- The part is a cross member of a vacuum frame that picks cardboard blanks. Two are used, one above and one below a carrier plate.
- The steel carrier plate is 6 mm thick and 373 mm wide; the part runs along its edge. Datum: the plate's left edge, positive to the right.
- Two upright bars, 40 mm wide, cross the part's rear face. Each is set by hand for the case size and locked by an M8 clamping lever on the part's centre line.
- The left bar's centre goes anywhere from −312 to −32 mm, the right bar's from 168 to 608 mm.
- Load: 440 N from the pick cylinder over four suction cups, so 110 N at each, square to the frame. Each bar carries two cups, 115 and 425 mm above the lower part's centre line; the upper part's centre line is at 365 mm. For tall cases the upper cup can go up to 675 mm.
- It travels with the carriage, so mass counts.
- Annual need: 40.

Both bars must slide and lock anywhere, so the part is a flat strip with two long slots rather than rows of holes. It is laser-cut from S355, which can be welded to the steel carrier plate.

The worst place is the plate's left edge with the left bar right out. The upper part carries more than the lower: 110 N × (115 + 425) / 365 = 163 N. There 163 N × 312 mm meets a section of 40 mm less the 9 mm slot, 8 mm thick: 50,900 / 331 mm³ = 154 MPa. The end gives by about 6 mm, which bellows cups can follow.

With the upper cup at 675 mm, the same sums give 238 N and 224 MPa. S235 yields at 235 MPa, which would leave only 5% in hand. Hence the S355: it yields at 355 MPa, 1.6 times the stress. It is no stiffer, though: the end then gives by about 9 mm, and the upper cup, 310 mm further up the bar, by 9 + 9 × 310 / 365 = 17 mm. The bellows fold by 20 mm, so the cups can still follow.

The strip is 1,020 mm long and 40 mm wide, as wide as the bars. The slots' end centres allow −354 to 38 mm and 138 to 630 mm, a little more than asked.

No bar stands in the middle, so 91 mm is left solid there. It ties the strip's upper and lower halves together close to the weld.

The part in CadQuery (millimetres):

```python
"""Cup slat, of steel S355. x runs from its left end, 372 mm left of the carrier plate's left edge, and the bars lie against z = 0.

SLAT_X and SLAT_BRIDGE are places along the machine, where the plate's left edge is at 752.
"""

import cadquery as cq

CLEARANCE = {4: 4.5, 5: 5.5, 6: 6.6, 8: 9, 10: 11, 12: 13.5, 16: 17.5, 20: 22}
SLIM = 40
SLAT_T = 8
SLAT_X = 380
SLAT_L = 1020
SLAT_BRIDGE = (790, 890)


def make_cup_slat():
    part = (
        cq.Workplane("XY")
        .box(SLAT_L, SLIM, SLAT_T, centered=(False, True, False))
        .edges("|Z")
        .fillet(3)
    )
    for x0, x1 in ((18, SLAT_BRIDGE[0] - SLAT_X), (SLAT_BRIDGE[1] - SLAT_X, SLAT_L - 18)):
        slot = (
            cq.Workplane("XY")
            .center((x0 + x1) / 2, 0)
            .slot2D(x1 - x0 + CLEARANCE[8], CLEARANCE[8])
            .extrude(SLAT_T)
        )
        part = part.cut(slot)
    return part


result = make_cup_slat()
```
